The end of a boom link needs a smooth closing shell on each side, 300 a year in all, to hide screw heads and take knocks in a workshop. Measured from the centre of the link's round end, the structure on each side is a 12 mm plate with faces 46 and 58 mm from the link's mid-plane, 96 mm deep and rounded at 48 mm radius. A 1.5 mm sheet cover with rolled shoulders, whose flat side lies 100 mm from the mid-plane, ends 58 mm back from the centre. Strips lie over the plate's two edges, and an M4 screw goes through each strip into the plate, 52 mm from the mid-plane and 35 mm back. The shell carries no load.

The shape is a quarter dome that runs into a rolled cover. Bent sheet can't take that double curve, and 300 a year don't repay a mould. So it is sintered from PA12 powder, which is tough enough for knocks, then filled and painted to match the cover.

The wall is 1.5 mm, the same as the cover's sheet, except behind the ramp, where the shell is solid: 3 mm thick at the joint and up to 10.5 mm further forward. The inside radius of 48 mm lies on the plate's edge and the outside is flush with the cover at 49.5 mm. The shell stops 0.3 mm short of the cover, so the two don't push on each other. Where the dome would bulge past the cover's flat side, a ramp brings it back to 100 mm at the joint.

A lip on each edge of the plate lies under the strip, held by the strip's own M4 screw through a 4.5 mm hole. The piece is symmetrical top to bottom, so the same one turned over fits the other side.

The part in CadQuery (millimetres):

```python
"""Nose cap. About the centre of the nose; the same piece turned over serves the other side."""

from math import sqrt
import cadquery as cq

UPPER_L = 950
FORK_X, FORK_T, LINK_HALF, LINK_X = 46, 12, 48, 100
COVER_T = 1.5
ROW_X = FORK_X + FORK_T / 2
TOP_ROW = [67 + 106 * k for k in range(9)]
NOSE_START = 892
CLEAR = {2: 2.4, 3: 3.4, 4: 4.5, 5: 5.5, 6: 6.6, 8: 9, 10: 11}

LINK_FACE = LINK_HALF + COVER_T

length = UPPER_L - NOSE_START - 0.3
top = FORK_X + FORK_T


def nose(r):
    """A straight run with a half-round edge, closed below y = 0 by a half turn of the same profile."""
    straight = (
        cq.Workplane("XZ")
        .moveTo(FORK_X, -r)
        .lineTo(top, -r)
        .threePointArc((top + r, 0), (top, r))
        .lineTo(FORK_X, r)
        .close()
        .extrude(-length)
    )
    end = (
        cq.Workplane("XZ")
        .moveTo(FORK_X, 0)
        .lineTo(top + r, 0)
        .threePointArc((top + r / sqrt(2), -r / sqrt(2)), (top, -r))
        .lineTo(FORK_X, -r)
        .close()
        .revolve(180, (0, 0), (-1, 0))
    )
    return straight.union(end)


part = nose(LINK_FACE).cut(nose(LINK_HALF))

# the ramp from the cover's flat side
ramp_r = LINK_FACE - 0.5
ramp_x = LINK_X - 3
ramp_z = sqrt(ramp_r**2 - (ramp_x - top) ** 2)
ramp = (
    cq.Workplane("XZ", origin=(0, length, 0))
    .moveTo(ramp_x, -ramp_z)
    .threePointArc((top + ramp_r, 0), (ramp_x, ramp_z))
    .close()
    .extrude(18)
)
slope = (
    cq.Workplane("XY")
    .polyline([(LINK_X, length), (LINK_X + 10, length - 16), (LINK_X + 10, length)])
    .close()
    .extrude(LINK_X, both=True)
)
screw = (
    cq.Workplane("XY")
    .moveTo(ROW_X, UPPER_L - TOP_ROW[-1])
    .circle(CLEAR[4] / 2)
    .extrude(LINK_X, both=True)
)

result = part.union(ramp).cut(slope).cut(screw)
```
